Silent LED panel, no fan: we need one part that holds both LED strips and spreads their heat behind the face. Datum: panel centre, y up, mm.

- Strips: 314 × 9, 0.8 thick on 0.2 tape, 6.5 W each. They face inwards along the top and bottom, front surfaces at y ±114.2.
- Driver: up to 3.4 W more through soft pads on the part's back, at (−4, −19) and (−26, −35), each 50 × 12.
- Ribs locate it at x ±158.4 and y ±116.5. Front and rear stops are 11.1 apart.
- Things that pass through its back: foam supports 22 square at (±140, ±60), battery-catch wells 20 × 22 at (±78, −10.7), and wiring within x ±36, y −86 to −60.
- Screw posts 7.7 wide at x ±56 reach in to y ±113.5 at the part's back, but only to y ±115.25 beside the strips.

Air reaches 40 °C. 20,000 a year.

The heat starts in two thin lines and has to reach a large area, so I use one sheet of soft 1050 aluminium, which conducts well and bends easily. It is stamped flat and bent twice into a shallow channel, 316 mm long, 232.4 mm over the flanges and 11 mm deep.

A thickness of 1 mm is enough. Heat from one flange to the middle drops about 6.5 × 0.116 / (2 × 220 × 0.316 × 0.001) = 5 K, a little more with the windows. With an inside bend radius of 1 mm, the flanges are flat for the tape over 9 mm, the strips' width.

The back has a window for each thing that passes through: four of 24 mm square for the foam supports, two of 23 × 25 mm for the catch wells and one of 80 × 36 mm for the wiring. All lie clear of the bends and of the driver's pads. Four notches, 9 mm wide, let the screw posts in. They cut the flanges too, and there the strips bridge the gap.

The part in CadQuery (millimetres):

```python
"""Heat tray. Carries an LED strip on each flange and spreads their heat behind the whole face; its back lies on z = 0."""

import cadquery as cq

HEAD_H = 240
EDGE_X = 56
PADS = [(x, y) for x in (-140, 140) for y in (-60, 60)]
PAD_W = 20
TRAY_L = 316
TRAY_H = 11
TRAY_T = 1
TRAY_BEND = 1
TRAY_Y = HEAD_H / 2 - 3.8
NOTCH_W = 9
NOTCH_Y = HEAD_H / 2 - 7.5
PACK_L = 71.3
PACK_X = 78
PACK_END = -91
CATCH_W = 16
CATCH_L = 18
CATCHES = [(x, PACK_END + PACK_L + CATCH_L / 2) for x in (-PACK_X, PACK_X)]
WINDOWS = [((0, -73), 80, 36)] + [(at, CATCH_W + 7, CATCH_L + 7) for at in CATCHES] + [(at, PAD_W + 4, PAD_W + 4) for at in PADS]  # in the tray

tray = (
    cq.Workplane("XY")
    .box(TRAY_L, 2 * TRAY_Y, TRAY_H, centered=(True, True, False))
    .edges("|X and <Z")
    .fillet(TRAY_BEND + TRAY_T)
)
inside = (
    cq.Workplane("XY", origin=(0, 0, TRAY_T))
    .box(TRAY_L, 2 * (TRAY_Y - TRAY_T), 2 * TRAY_H, centered=(True, True, False))
    .edges("|X and <Z")
    .fillet(TRAY_BEND)
)
notches = (
    cq.Workplane("XY")
    .rarray(2 * EDGE_X, 2 * NOTCH_Y + 20, 2, 2)
    .rect(NOTCH_W, 20)
    .extrude(TRAY_H)
    .edges("|Z")
    .fillet(1)
)
tray = tray.cut(inside).cut(notches)

for at, w, h in WINDOWS:
    window = cq.Workplane("XY").center(*at).rect(w, h).extrude(TRAY_H).edges("|Z").fillet(2)
    tray = tray.cut(window)

result = tray
```
